- An upright on a press's turning table. As the table makes its half turn, the post pushes a forked plate on the ram from one side to the other.
- Datum: the table's top face and pivot. The post's axis is 15 mm from the pivot; the table is 10 mm thick there, with a 5.5 mm countersunk hole from below.
- A fixed 16 mm column stands on the pivot.
- The forked plate is 5.5 mm thick. Its underside is 84 mm up with the ram raised, and it moves down 27 mm beside the post.
- Halfway round, the post passes under the ram's bar, whose underside is 89.6 mm up.
- The fork's root is 21.5 mm from the pivot with the plate straight. The plate swivels 5.5° each way, which brings the root to 21.2 mm, and it stays at one side until the post is past halfway.
- The push is about 1 N. Indoors, in plain sight. Yearly number: 1,500.

Height is the size that matters. The post must reach the fork plate at 84 mm yet pass under the bar at 89.6 mm. At 87 mm it overlaps the plate by 3 mm and clears the bar by 2.6 mm.

Its diameter is squeezed the same way. At 10 mm it leaves 2 mm to the column and, just past halfway round, 1.2 mm to the fork's root.

With only 1 N to push, strength decides nothing. It is turned from free-cutting steel bar and chromed to match the bright parts round it. The lower end is tapped M5, 12 mm deep, for a countersunk screw through the table, so nothing shows from above. Both ends have a 0.5 mm chamfer, which leaves 2.5 mm of full diameter against the fork.

The part in FreeCAD (millimetres):

```python
"""Shifter post. The origin is on the post's axis, at the table's top face."""

import FreeCAD as App
import Part
from FreeCAD import Vector

LEAD = 0.5
PITCH = {5: 0.8, 6: 1, 8: 1.25, 12: 1.75}
CORE = {5: 4.2, 6: 5, 8: 6.8, 12: 10.2}
POST_D = 10
POST_L = 87
POST_M = 5
POST_TAP = 12


def tapped(part, m, depth):
    thread = Part.makeCylinder(m / 2, depth)
    core = Part.makeCylinder(CORE[m] / 2, depth + 2 * PITCH[m])
    return part.cut(thread).cut(core)


post = Part.makeCylinder(POST_D / 2, POST_L)
rims = [e for e in post.Edges if isinstance(e.Curve, Part.Circle)]
post = post.makeChamfer(LEAD, rims)
post = tapped(post, POST_M, POST_TAP)

result = post
Part.show(result)
```
